A cable chain on a machine has one end fixed in a tray and the other under a moving plate. Both ends need something upright to be screwed to. One design should serve both places.

Heights count from the mounting face, widths from the chain's middle.
- The chain is 141 wide and 50 mm high, with its centre at 29 mm.
- Its end bracket has a 6 mm flange with two holes for M5 x 12 screws, at 29 mm height and 85.5 mm to each side. The flange is 189 mm wide and reaches down to 1 mm above the mounting face.
- The cables run straight on through the bracket and past this part. They must not rub on a sharp edge.
- The tray's walls stand 101.5 mm to each side, with a 3 mm bend radius at the floor.
- The chain pulls or pushes with up to 200 N.
- Both mounting faces are steel and are painted afterwards.

60 a year.

The part must hold two screws and leave the middle free for the cables. An arch does both: two legs joined over the top, laser cut from 6 mm S235 and welded on by its feet. The beads run along the back of the feet and round their inner edges. The front stays free of weld, as a bead there would hold the bracket's flange off its seat.

The opening is 143 mm wide and 55 mm high, 1 mm clear of the chain's outline at the sides and top. Each leg is 25 mm wide. Over both legs the arch measures 193 mm, which fits the tray and stays 2 mm clear of the bend at its floor. A 15 mm bar across the top keeps the legs in line while they are welded.

The M5 threads go through the full 6 mm, which is just what a 12 mm screw has left after the bracket's flange.

With 200 N at 29 mm height, each leg bends with 100 x 29 = 2,900 N·mm, or 19 MPa at its foot.

The arch is symmetrical, so the same piece is turned over for the upper place. Tumbling rounds the cut edges near the cables.

CAD program (OpenSCAD, mm):

```openscad
// Chain anchor.

$fn = 96;

WIPER_T = 6;
X_CHAIN_W = 141;
CHAIN_H = 50;
CHAIN_EAR = 15;
ANCHOR_RISE = 29;

SIDES = [-1, 1];
HOLE_D = 5;
CORNER_R = 8;
eps = 0.01;

w = X_CHAIN_W / 2 + 1;
h = ANCHOR_RISE + CHAIN_H / 2 + 1;
outer_w = w + CHAIN_EAR + 10;
outer_h = h + 15;

// A plate standing on y = 0, with its top corners rounded.
module plate() {
    hull() {
        translate([-outer_w, 0])
            square([2 * outer_w, outer_h - CORNER_R]);
        for (s = SIDES)
            translate([s * (outer_w - CORNER_R), outer_h - CORNER_R])
                circle(r = CORNER_R);
    }
}

module chain_ears(width) {
    for (s = SIDES)
        translate([s * (width / 2 + CHAIN_EAR), 0])
            children();
}

module anchor() {
    translate([-WIPER_T, 0, 0])
        rotate([90, 0, 90])
            linear_extrude(WIPER_T)
                difference() {
                    plate();
                    // The chain's opening
                    translate([-w, -eps])
                        square([2 * w, h + eps]);
                    translate([0, ANCHOR_RISE])
                        chain_ears(X_CHAIN_W)
                            circle(d = HOLE_D);
                }
}

anchor();
```
